This is the fixed core of a drone's outrunner motor, which hangs under a pod. Depths run down from the pod's underside.

- Pod: 20 mm pilot hole, floor 2.5 mm thick; four M3 screws from above on a 30 mm circle, the first at 45 degrees.
- Three 3.9 mm phase pins at radius 21, at 0 and ±30 degrees.
- Stator: 22 mm bore, 10 mm high, from 7 to 17 mm; its coils reach up to 4.5 mm between radii 21 and 28.
- Two bearings, 15 mm outside and 5 mm wide: the upper from 1 mm above the face to 4 mm below, the lower from 13 to 18 mm. The lower one takes the thrust, 45 N upward.
- Rotor: 67 mm outside, top edge at 4 mm.
- A guard collar, 61 mm outside, stands on this part around the pod.
- Torque 1.4 N m; rain from above. 240 a year.

Both bearings and the stator must share one axis, or the air gap runs uneven. So pilot, bearing seats and stator seat are one turned piece of 6061 aluminium.

The bearing seats are 15.03 mm, a slip fit for retaining compound. Between them the bore narrows to 13 mm, and the lower bearing pushes up against that shoulder, so thrust doesn't rely on glue. The stator slides onto 21.96 mm and stops on a 25 mm shoulder. Its bond sees 1,400 / 11 / 690 mm² = 0.2 MPa at full torque.

A 67 mm flange covers the rotor's whole width against rain and gives the guard collar its seat. It is 2 mm thick, which leaves 2.5 mm over the coils and 2 mm over the rotor's edge. Two millimetres are short for M3 threads, so a 37 mm boss inside the coils deepens them to 5.5 mm.

The part in build123d (millimetres):

```python
"""Motor base. Z points up, and the pod's underside lies at z = -14; angles count from X."""

import math
from build123d import *

BOND = 0.03  # on the diameter, for retaining compound
PHASE_SPREAD = 30
DRIVER_PLUGS = {"supply": (-19.5, 0), "phases": (21, 0), "lamp": (-8, 16.5), "control": (-8, -16.5)}
POD_H = 28
POD_TOP = POD_H / 2
PHASE_D = 4
MOTOR_CIRCLE, MOTOR_PILOT, MOTOR_D = 30, 20, 67
BEARING_D = 15
STATOR_BORE = 22
STATOR_Z = -31
STATOR_H = 10
BASE_BOSS_Z = -19.5
BEARING_SEAT = BEARING_D + BOND
MOTOR_BASE = [(21, -32), (STATOR_BORE - 0.04, -31.5), (STATOR_BORE - 0.04, STATOR_Z + STATOR_H), (25, STATOR_Z + STATOR_H), (25, BASE_BOSS_Z),
              (37, BASE_BOSS_Z), (37, -16), (MOTOR_D, -16), (MOTOR_D, -15), (MOTOR_D - 2, -POD_TOP), (MOTOR_PILOT - 0.05, -POD_TOP),
              (MOTOR_PILOT - 0.05, -12.4), (19.2, -12)]
MOTOR_BASE_BORE = [(15.6, -32), (BEARING_SEAT, -31.7), (BEARING_SEAT, -27), (13, -27), (13, -18), (BEARING_SEAT, -18), (BEARING_SEAT, -12.3), (15.6, -12)]
CUT = Mode.SUBTRACT


def polar(radius, angle, z=0):
    return Vector(radius * math.cos(math.radians(angle)), radius * math.sin(math.radians(angle)), z)


def turn(outside, bore=0, plane=Plane.XY, mode=Mode.ADD):
    """Revolves an outline of (diameter, z) about the plane's normal; the bore is a diameter or a second outline."""
    inside = bore if isinstance(bore, list) else [(bore, outside[0][1]), (bore, outside[-1][1])]
    with BuildSketch(Plane(plane.origin, plane.x_dir, -plane.y_dir)) as half:
        Polygon(*[(d / 2, z) for d, z in outside + inside[::-1]], align=None)
    revolve(half.sketch, Axis(plane.origin, plane.z_dir), mode=mode)


def bosses(d, points, z0, z1, plane=Plane.XY, mode=Mode.ADD):
    with BuildSketch(plane.offset(z0)) as section:
        with Locations(*points):
            Circle(d / 2)
    extrude(section.sketch, z1 - z0, mode=mode)


def holes(d, points, z0, z1, plane=Plane.XY):
    bosses(d, points, z0, z1, plane, CUT)


PHASE_PINS = [tuple(polar(DRIVER_PLUGS["phases"][0], k * PHASE_SPREAD))[:2] for k in (1, 0, -1)]
MOTOR_SCREWS = [tuple(polar(MOTOR_CIRCLE / 2, 45 + 90 * k))[:2] for k in range(4)]

with BuildPart() as base:
    turn(MOTOR_BASE, MOTOR_BASE_BORE)
    holes(3, MOTOR_SCREWS, BASE_BOSS_Z, -POD_TOP)
    holes(PHASE_D, PHASE_PINS, BASE_BOSS_Z, -POD_TOP)

result = base.part
```
